- Upright rail in a spinning cage; a plastic wafer cassette slides along it and leans on it at speed.
- Heights are from the floor of its seat in the base plate, a 12.1 mm hole 4 mm deep.
- A steel ring surrounds it from 149 to 154 mm, in a 12.2 mm notch. Plate and ring must both hold it rigidly.
- The cassette, seated, spans 16 to 159 mm. Its first wafer is 14.5 mm behind the leading end.
- The cassette may be offered 3 mm off line and must be in line before that wafer arrives.
- Worst load: 426 N from the cassette, spread along the rail, plus the rail's own pull at 74 mm radius and 2,600 rpm.
- The door leaves 183 mm of height.
- Water with traces of acid, 20 to 80 °C; no trapped water.
- 800 a year, four to a rotor.

A 12 mm bright bar of 316L fits both seat and notch and can be welded at each. It is solid, so there is no bore for water to enter.

The bar weighs 146 g and pulls with 0.146 × 0.074 × 272² = 800 N. With the cassette's 426 N, and both ends fixed over 145 mm, bending is 1,226 × 145 / 12 / 170 = 87 MPa, against a yield of about 205.

It is 165.5 mm long, which puts the tip 6.5 mm beyond the seated cassette. One flat bevel, milled at 30° over the last 13 mm, leads the cassette in by 7.5 mm at the tip. That is more than the 3 mm asked, and it ends before the first wafer arrives. A land 4.5 mm deep is left at the tip instead of a sharp edge. The bar's ends have 0.4 mm chamfers.

The part in build123d (millimetres):

```python
"""Guide rod. The bevel, toward +x, leads the cassette in."""

from math import radians, tan
from build123d import *

EDGE = 0.4  # chamfer on the rod's ends
SEAT_DEPTH = 4
RING_T = 5
ROOM = 145  # from plate to ring; all 25 wafers lie between them
ROD_D = 12  # solid, so that they trap no water
TIP = 11.5  # above the ring
ROD_L = SEAT_DEPTH + ROOM + RING_T + TIP
LEAD_ANGLE = 30  # of the bevel, from the axis
BEVEL_H = 13
STANDING = (Align.CENTER, Align.CENTER, Align.MIN)


def bar(length):
    with BuildPart() as rod:
        Cylinder(ROD_D / 2, length, align=STANDING)
        chamfer(rod.edges().filter_by(GeomType.CIRCLE), EDGE)
    return rod.part


with BuildPart() as rod:
    add(bar(ROD_L))
    with BuildSketch(Plane.XZ), Locations((ROD_D / 2, ROD_L)):
        Polygon((0, 0), (-BEVEL_H * tan(radians(LEAD_ANGLE)), 0), (0, -BEVEL_H), align=None)
    extrude(amount=ROD_D, both=True, mode=Mode.SUBTRACT)

result = rod.part
```
